The forearm of a small robot turns on a hollow shaft between two needle thrust bearings. This nut draws a belt hub along the shaft and so takes the play out of both. The hub's seat is the datum; distances run forward from it.

- Yearly need: 200.
- Shaft: thread M20 x 1, full from 1.0 to 5.8. Behind the thread it is 25.4 mm in diameter, ending 0.5 below the seat; ahead of 6.3 it is a nose of 16.
- Hub: aluminium. Its flat seat runs from 26 to 37 mm in diameter, at the floor of a recess 37 across and 4.3 deep.
- The forearm's rear face closes the space at 6.3. It is fitted after the nut is set.
- Setting is by hand from the front, past the nose, and must be fine enough to feel the play go.
- Load: the preload, plus about 40 N of forearm and payload when the arm points up.
- The joint swings both ways; the setting must last. Indoors, dry.

The hub's recess hides all but 1.7 mm of the nut's rim. So it is a plain ring turned by its face: four 3.2 mm holes on a 29 mm circle take a hinged face spanner with 3 mm pins, whose legs pass the 16 mm nose. The holes leave 2.9 mm to the thread and 1.9 to the rim.

The ring is 36 mm across, 0.5 clear all round in the recess. It is 6 thick, which uses nearly the whole length of thread and leaves 0.3 to the forearm. It bears on the hub over about 400 mm², so the load hardly marks the aluminium.

I use C45, since a thread of 1 mm pitch in aluminium would soon gall as it is set under load. Thrust face and thread are cut in one chucking, so the face pulls square and does not tilt the hub. The holes are drilled afterwards. There is no locking feature; threadlocker holds the setting.

The part in CadQuery (millimetres):

```python
"""J4 shaft nut. A ring nut that is turned by its face, which stands clear of the hub."""

import cadquery as cq

LEAD_IN = 0.5
J4_NUT_THREAD = 20
J4_NUT_D = 36
J4_NUT_T = 6
SPANNER_HOLES, SPANNER_HOLE_PCD, SPANNER_HOLE_D = 4, 29, 3.2  # in the nut's face, for a hinged face spanner with 3 mm pins, whose legs pass the shaft's nose

nut = (
    cq.Workplane("XY")
    .circle(J4_NUT_D / 2)
    .extrude(J4_NUT_T)
    .edges("%CIRCLE")
    .chamfer(LEAD_IN)
    .faces(">Z")
    .workplane()
    .hole(J4_NUT_THREAD)
    .faces(">Z")
    .workplane()
    .polarArray(SPANNER_HOLE_PCD / 2, 0, 360, SPANNER_HOLES)
    .hole(SPANNER_HOLE_D)
)

result = nut
```
